In a two-part glue valve an air cylinder sits on top and a glue body below. This part joins them, and holds the whole valve.

Datums: the valve's centre and this part's underside. Both neighbours are 42 mm wide and 32 mm deep.

- Two 4 mm rods pass through, 9.5 mm either side of the centre.
- Each joint has four M3 screws on 33 × 24 mm and two 3 mm dowels, 7 mm to the right, 12 mm before and behind the centre.
- Each rod has a packing in the glue body, pressed by an M8 × 1 gland screwed into this part. The gland is 14.5 mm long, is turned with a bar, and must go in and out from the front. Glue at 6 bar pushes it up with 16 N.
- Leaking glue must be seen, and must not creep into the air cylinder.
- Mounting plate behind: two M4 screws on the centre line, 7.5 and 17.5 mm up, and 3 mm dowels at ±16, 12.5 mm up.

The glands need access from the front and the leak needs a way out, so the block is open on three sides. What remains is a C: a floor, a roof and a spine at the back.

The opening is 15 mm high, because a 14.5 mm gland must stand upright in it before it drops into its thread. The floor is 5 mm, five pitches of the M8 × 1 thread, and each gland is pushed with only 16 N. The roof is 6 mm. Both take the M3 screws of their joints. The spine is 8 mm thick and carries the M4 threads for the mounting plate.

The dowel holes are reamed from top to bottom in one line, so cylinder and glue body line up on the same bores and the rods run free. They stand to one side, so neither block fits the wrong way round.

It is milled from 6061, from four sides, and anodised.

The model, in FreeCAD:

```python
"""Valve yoke."""

import FreeCAD as App
import Part
from FreeCAD import Vector

VALVE_W, VALVE_D, ROD_X = 42, 32, 9.5
YOKE_Z = 478
CYLINDER_Z = 504
STACK, STACK_PIN = (33, 24), 7  # stack screws, and the dowels that line up the bores
YOKE_LOW, YOKE_HIGH, SPINE = 5, 6, 8
SPINE_Z, SPINE_PIN = (485.5, 495.5), 16
ROD_D = 4

FRONT = Vector(0, -1, 0)
UP = Vector(0, 0, 1)
DOWN = Vector(0, 0, -1)
THREADS = {3: 0.5, 4: 0.7, 5: 0.8, 6: 1, 8: 1.25}
DOWELS = {3: (10, 4.5), 4: (10, 4), 6: (24, 14)}  # ISO 2338: length, and how far they stand proud
SLIP = 0.03
REAM_SHORT = 0.6
POINT = 0.3  # length of a drill's point, in diameters


class Holes:
    """Like holes, drilled along way from the mouths at."""

    def __init__(self, d, depth, way, at, tap=0, thread=0, sink=0, ream=0):
        self.d = d
        self.depth = depth
        self.way = way
        self.at = at
        self.tap = tap
        self.thread = thread
        self.sink = sink  # countersink diameter
        self.ream = ream


def tapped(m, thread, way, at, pitch=0):
    """Holes that are tapped right through a wall as thick as thread."""
    pitch = pitch or THREADS[m]
    thread += 2 * pitch
    return Holes(round(m - pitch + 0.01, 1), round(thread + 1.6 * pitch + 0.05, 1), way, at, m, round(thread, 2))


def reamed(d, fit, depth, way, at):
    return Holes(d - 0.2, round(depth + 0.5 + REAM_SHORT, 2), way, at, sink=d + 0.8, ream=d + fit)


def slipped(d, way, at, wall=0):
    """Holes that go over dowels."""
    return reamed(d, SLIP, wall or DOWELS[d][1], way, at)


def far_ends(holes, wall):
    """The lead-ins at the other ends of dowel holes that are reamed right through."""
    return Holes(holes.d, REAM_SHORT, holes.way * -1, [at + holes.way * wall for at in holes.at], sink=holes.sink)


def grid(dx, dy, z=0):
    return [Vector(i * dx / 2, j * dy / 2, z) for i in (-1, 1) for j in (-1, 1)]


def drill(part, holes):
    """Cuts the holes from the part."""
    for h in holes:
        r = (h.tap or h.ream or h.d) / 2
        for at in h.at:
            part = part.cut(Part.makeCylinder(h.d / 2, h.depth, at, h.way))
            part = part.cut(Part.makeCone(h.d / 2, 0, POINT * h.d, at + h.way * h.depth, h.way))
            if h.tap or h.ream:
                part = part.cut(Part.makeCylinder(r, h.thread or h.depth - REAM_SHORT, at, h.way))
            if h.sink:
                part = part.cut(Part.makeCone(h.sink / 2, r, h.sink / 2 - r, at, h.way))
    return part


YOKE_H = CYLINDER_Z - YOKE_Z


def rods(z):
    return [Vector(-ROD_X, 0, z), Vector(ROD_X, 0, z)]


def stack_pins(z):
    """They stand to one side, so that no block goes on the wrong way round."""
    return [Vector(STACK_PIN, i * STACK[1] / 2, z) for i in (-1, 1)]


def valve_block(height):
    block = Part.makeBox(VALVE_W, VALVE_D, height, Vector(-VALVE_W / 2, -VALVE_D / 2, 0))
    return block.makeFillet(1, [e for e in block.Edges if abs(e.CenterOfMass.z - height / 2) < 1e-6])


YOKE_PINS = slipped(3, DOWN, stack_pins(YOKE_H), YOKE_H)
YOKE_HOLES = {
    "rods": Holes(ROD_D + 0.2, YOKE_HIGH + 0.5, DOWN, rods(YOKE_H)),
    "glands": tapped(8, YOKE_LOW, UP, rods(0), pitch=1),
    "upper": tapped(3, YOKE_HIGH, DOWN, grid(*STACK, YOKE_H)),
    "lower": tapped(3, YOKE_LOW, UP, grid(*STACK)),
    "upper pins": YOKE_PINS,
    "lower pins": far_ends(YOKE_PINS, YOKE_H),
    "plate pins": slipped(3, FRONT, [Vector(i * SPINE_PIN, VALVE_D / 2, sum(SPINE_Z) / 2 - YOKE_Z) for i in (-1, 1)]),
    "plate": tapped(4, SPINE, FRONT, [Vector(0, VALVE_D / 2, z - YOKE_Z) for z in SPINE_Z])}

yoke = valve_block(YOKE_H)
yoke = yoke.cut(Part.makeBox(VALVE_W + 2, VALVE_D, YOKE_H - YOKE_LOW - YOKE_HIGH,
                             Vector(-VALVE_W / 2 - 1, -VALVE_D / 2 - SPINE, YOKE_LOW)))
yoke = drill(yoke, YOKE_HOLES.values())

result = yoke.removeSplitter()
Part.show(result)
```
